Each finger of a small robot gripper is guided by two links, and this is the plain one, which keeps the finger nearly parallel as it moves. It joins a pivot on the palm to one on the finger, 30 mm apart, both on fixed 4.5 mm brass sleeves; the space along the sleeve is 5.0 mm at the palm and 5.2 mm at the finger. When the gripper squeezes fully, the neighbouring link comes to 4.2 mm from the line between the pivots. With the servo stalled it carries about 11 N along its length. It works dry and indoors, and 200 are needed a year.

With 11 N along it, strength is no problem and play decides the design. The link is a straight bar with round ends, 7.6 mm wide, which leaves 0.4 mm to the neighbouring link. At 4.8 mm thick it has 0.2 mm of end play at the palm.

It is PLA, printed flat and solid, so the pull runs along the layers. At a bore the section is (7.6 − 4.6) × 4.8 = 14.4 mm², and the stress is 11/14.4 = 0.8 MPa.

Printed holes are not round enough for a pivot, so both are reamed to 4.6 mm, 0.1 mm over the sleeve. A 0.3 mm lead-in at the top of each bore helps the sleeve enter. The outer edges are chamfered by the same amount.

The part in FreeCAD (millimetres):

```python
"""Front link."""

import FreeCAD as App
import Part
from FreeCAD import Vector

LINK_L = 30
LINK_T = 4.8
LINK_W = 7.6
LINK_EDGE = 0.3
LINK_BORE = 4.6


def link_bore():
    """Reamed for a pivot sleeve, with a lead-in at the top."""
    bore = Part.makeCylinder(LINK_BORE / 2, LINK_T)
    lead_in = Part.makeCone(
        LINK_BORE / 2, LINK_BORE / 2 + LINK_EDGE, LINK_EDGE, Vector(0, 0, LINK_T - LINK_EDGE)
    )
    return bore.fuse(lead_in).removeSplitter()


r = LINK_W / 2
profile = Part.Wire([
    Part.LineSegment(Vector(0, -r, 0), Vector(LINK_L, -r, 0)).toShape(),
    Part.Arc(Vector(LINK_L, -r, 0), Vector(LINK_L + r, 0, 0), Vector(LINK_L, r, 0)).toShape(),
    Part.LineSegment(Vector(LINK_L, r, 0), Vector(0, r, 0)).toShape(),
    Part.Arc(Vector(0, r, 0), Vector(-r, 0, 0), Vector(0, -r, 0)).toShape(),
])
link = Part.Face(profile).extrude(Vector(0, 0, LINK_T))

rims = [e for e in link.Edges if abs(e.CenterOfMass.z - LINK_T / 2) > LINK_T / 4]
link = link.makeChamfer(LINK_EDGE, rims)

for x in (0, LINK_L):
    link = link.cut(link_bore().translated(Vector(x, 0, 0)))

result = link
Part.show(result)
```
